To line a scoring blade up with the main blade, an upright eccentric with an 8 mm pin and 1 mm of throw shifts the scorer's arm sideways, and this part links the pin to the arm's flat tail, whose top lies 2 mm above the foot of the 10 mm tall pin. From the eccentric's axis the tail's holes are all 96 mm along; across, away from the blade, they lie at -19 and +1 mm (M5 threads), -9 mm (an M8 lock screw) and +15 mm (an M8 height screw, whose 16 mm washer presses on this part with 100 N). The tail's flat is about 24 mm along and runs across from -27 mm, where the unmachined casting steps up, to +25 mm. The arm also rocks by 1.6°, which moves the part 1.3 mm lengthwise past pin and height screw; allow 50 N of sideways force for friction, wood dust, and 600 pieces a year.

The pin must push the arm sideways yet leave it free to rock, so the link ends in an open fork. Its slot is 8.1 mm wide: 0.1 mm of play on the pin across, and free movement lengthwise. The slot's end is centred 4 mm beyond the eccentric's axis. With 1 mm of throw that leaves 3 mm, more than the 1.3 mm that rocking needs.

Everything lies in one plane, so I cut it by laser from 4 mm mild steel. The laser holds about ±0.1 mm, which can use up the slot's play, so each slot is tried with an 8.05 mm gauge pin and a tight one is filed out. The prongs are 4.45 mm wide, and 50 N at 8 mm gives 50 × 8 / (4 × 4.45² / 6) = 30 MPa.

The head covers the tail and has 5.5 mm holes for the M5 screws and 8.5 mm for the lock screw. The height screw gets 12 mm, because the arm shifts and rocks round it; the 16 mm washer still bears on the rim. The fork is blackened.

The part in OpenSCAD (millimetres):

```openscad
// Scorer fork. The eccentric's axis is at [100, 99]: x runs from it towards the tail's holes,
// y is measured from the blade's middle plane, and z = 0 is the tail's top.

$fn = 96;

BLADE_Y = 21;
SCORER_SCREW_X = 196;
SCORER_SCREW_Y = [90, 114];
ALIGN_HOLE = [100, 120];
ECCENTRIC = [ALIGN_HOLE[0], ALIGN_HOLE[1] - BLADE_Y];
FORK_T = 4;
FORK_SCREWS = [for (y = [80, 100]) [SCORER_SCREW_X, y]];
TAIL_Y = [72, 124];  // the machined length of the scorer arm's tail
eps = 0.01;

function unit(v) = v / norm(v);

// Points of one corner, an arc of radius r between the two sides.
function turn(before, here, after, r) =
    r == 0 ? [here] :
    let (
        back = unit(before - here),
        ahead = unit(after - here),
        half = acos(back * ahead) / 2,
        centre = here + unit(back + ahead) * r / sin(half),
        from = here + back * r / tan(half) - centre,
        start = atan2(from[1], from[0]),
        sweep = sign(cross(-back, ahead)) * (180 - 2 * half),
        n = ceil($fn * abs(sweep) / 360)
    )
    [for (i = [0:n]) let (a = start + sweep * i / n) centre + r * [cos(a), sin(a)]];

// A face from corners [u, v, radius].
module outline(corners) {
    n = len(corners);
    points = [for (c = corners) [c[0], c[1]]];
    polygon([
        for (k = [0:n - 1])
            each turn(points[(k + n - 1) % n], points[k], points[(k + 1) % n], corners[k][2])
    ]);
}

module holes(centres, d) {
    for (c = centres)
        translate([c[0], c[1], -eps])
            cylinder(d = d, h = FORK_T + 2 * eps);
}

module slot(a, b, width) {
    hull()
        holes([a, b], width);
}

module scorer_fork() {
    x = ECCENTRIC[0];
    y = ECCENTRIC[1];
    difference() {
        linear_extrude(FORK_T)
            outline([
                [x - 10, y - 8.5, 2],
                [184, y - 8.5, 5],
                [184, TAIL_Y[0] + 1, 3],
                [208, TAIL_Y[0] + 1, 3],
                [208, TAIL_Y[1] + 1, 3],
                [184, TAIL_Y[1] + 1, 10],
                [x + 10, y + 8.5, 0],
                [x - 10, y + 8.5, 2]
            ]);
        slot([x - 20, y], [x + 4, y], 8.1);
        holes(FORK_SCREWS, 5.5);
        holes([[SCORER_SCREW_X, SCORER_SCREW_Y[0]]], 8.5);
        holes([[SCORER_SCREW_X, SCORER_SCREW_Y[1]]], 12);
    }
}

scorer_fork();
```
